- Two of these guide the chain loop that keeps the stages of a lift column in step.
- Chain: ISO 606 06B-1, with 9.525 mm pitch, 6.35 mm rollers and 5.72 mm between its inner plates. Its two straight runs must lie 42.8 mm apart, centre to centre.
- Axle: a fixed 12 mm pin. A sintered bush, 16 mm outside and 14 mm long, is pressed into the sprocket and turns on it.
- Sides: two flat cheeks, 15.2 mm apart, centred on the chain.
- Load: 2,460 N across the axle in lasting use and 4,900 N at peak, at 22 rpm, 4 minutes in 20.
- Greased at assembly, inside a closed column.
- 2,000 a year.

The distance between the runs fixes the tooth count: 9.525 / sin(180°/14) = 42.8 mm, so 14 teeth.

C45 bar is turned to hub and rim, and the teeth are then milled. Steel this hard suits a chain that creeps round at 22 rpm under a steady pull.

The teeth are 5.2 mm wide, which leaves about 0.5 mm between the chain's inner plates. Their seats have a radius 0.1 mm larger than the rollers', and the tips lie on 46.5 mm.

The hub is as long as the bush, 14 mm, so the whole bush is backed. It then sees 2,460 / (12 x 14) = 15 N/mm², and 29 at peak. The hub's 24 mm diameter leaves 4 mm of wall round the press fit. Between the cheeks it has 1.2 mm of side play in all. Both ends of the bore are chamfered by 0.5 mm to start the bush.

CAD program (build123d, mm):

```python
"""Sprocket."""

import math
from functools import cache
from build123d import *

LEAD_IN = 0.5


def polar(r, angle):
    return r * math.cos(math.radians(angle)), r * math.sin(math.radians(angle))


def turned(outline, mode=Mode.ADD, at=Location()):
    """Revolves (radius, z) corners about the z of `at`."""
    with BuildSketch(Plane(at * Plane.XZ.location)) as section:
        Polygon(*outline, align=None)
    revolve(section.sketch, Axis(at), mode=mode)


CHAIN_PITCH = 9.525
SPROCKET_TEETH = 14
ROLLER_D = 6.35
CHAIN_R = CHAIN_PITCH / 2 / math.sin(math.pi / SPROCKET_TEETH)
SPROCKET_T, SPROCKET_HUB_D, SPROCKET_L, BUSH_D, SPROCKET_TIP_D = 5.2, 24, 14, 16, 46.5


@cache
def sprocket_teeth():
    seat, step = ROLLER_D / 2 + 0.1, 360 / SPROCKET_TEETH
    with BuildSketch() as teeth:
        with BuildLine():
            for k in range(SPROCKET_TEETH):
                around = lambda angle: Vector(polar(CHAIN_R, k * step)) + Vector(polar(seat, k * step + angle))
                tip = lambda share: polar(SPROCKET_TIP_D / 2, (k + share) * step)
                Line(tip(-0.44), around(-118))
                ThreePointArc(around(-118), around(180), around(118))
                Polyline(around(118), tip(0.44), tip(0.56))
        make_face()
    return teeth.sketch


def sprocket_outline(tip=SPROCKET_TIP_D, bore=BUSH_D):
    half = [(bore / 2, SPROCKET_L / 2 - LEAD_IN), (bore / 2 + LEAD_IN, SPROCKET_L / 2), (SPROCKET_HUB_D / 2, SPROCKET_L / 2), (SPROCKET_HUB_D / 2, SPROCKET_T / 2), (tip / 2, SPROCKET_T / 2)]
    return [(r, -z) for r, z in half] + half[::-1]


teeth = sprocket_teeth()
with BuildPart() as sprocket:
    turned(sprocket_outline(SPROCKET_TIP_D + 1))
    extrude(teeth, SPROCKET_L, both=True, mode=Mode.INTERSECT)

result = sprocket.part
```
